This part closes the underside of a bench machine's sheet-steel base, 370 wide and 350 deep, and keeps fingers off 220 V terminals inside. Measured from the middle of the base's front edge, it lies against two 40 mm flanges along the sides, which have M4 nuts at x ±160, y 92 and 258. Rubber feet 38 across stand on the same flanges at x ±160, y 25 and 325, and must stay on when the part is removed for service. In each corner of the base a steel gusset 50 square, its inner corner cut off by 20, is welded in on top of the flange. About 3 l/s of air is drawn in through it for a few seconds each cycle, and it needs an earth connection near x 72, y 30. We build 200 a year.

Nothing loads this part, so it is a flat laser-cut sheet of DC01, 1.52 thick and powder coated, with no bends.

- **Outline:** 362 x 348, which stays inside the base's outer faces and still reaches under the front and rear walls.
- **Corners:** each is notched to 47 from the base's corner, with a radius of 22 round the foot's centre. That leaves 3 mm round a 38 mm foot, so the cover comes off while the feet stay on. The notch runs 7 mm past the flange's inner edge, and there the gusset above closes the base.
- **Air:** fifteen slots of 60 x 4 give about 3,550 mm². At 3 l/s the air moves at only 0.85 m/s, and a finger can't pass a 4 mm slot.
- **Fixing:** four 4.5 holes for M4 screws match the flange nuts. A 4 mm hole at x 72, y 30 takes a pressed-in earth stud.

The part in CadQuery (millimetres):

```python
"""Bottom cover. Its corners are notched round the feet, so that it comes off alone."""

import cadquery as cq

THIN = 1.52
CLEAR = {3: 3.4, 4: 4.5, 5: 5.5, 6: 6.6, 8: 9, 10: 11}  # ISO 273
BASE_W = 370
BASE_D = 350
FOOT_INSET = 25
BOTTOM_SCREWS = [(x, y) for x in (-160, 160) for y in (92, 258)]
BOTTOM, BOTTOM_R, FOOT_NOTCH_R, BOTTOM_VENT, BOTTOM_VENTS = (BASE_W - 8, BASE_D - 2), 3, 22, (60, 4), (14, 15)  # vents: pitch, number
BOTTOM_EARTH = (72, 30)

notch = 2 * (FOOT_INSET + FOOT_NOTCH_R)
notches = (
    cq.Workplane("XY", origin=(0, BASE_D / 2, 0))
    .rarray(BASE_W, BASE_D, 2, 2)
    .rect(notch, notch)
    .extrude(THIN)
    .edges("|Z")
    .fillet(FOOT_NOTCH_R)
)

cover = (
    cq.Workplane("XY", origin=(0, BASE_D / 2, 0))
    .rect(*BOTTOM)
    .extrude(THIN)
    .cut(notches)
    .edges("|Z and (<X or >X or <Y or >Y)")
    .fillet(BOTTOM_R)
    .rarray(BOTTOM_VENTS[0], 1, BOTTOM_VENTS[1], 1)
    .slot2D(*BOTTOM_VENT, angle=90)
    .cutThruAll()
)

cover = (
    cover.copyWorkplane(cq.Workplane("XY"))
    .pushPoints(BOTTOM_SCREWS)
    .circle(CLEAR[4] / 2)
    .cutThruAll()
    .pushPoints([BOTTOM_EARTH])
    .circle(2)  # clinch stud M4
    .cutThruAll()
)

result = cover
```
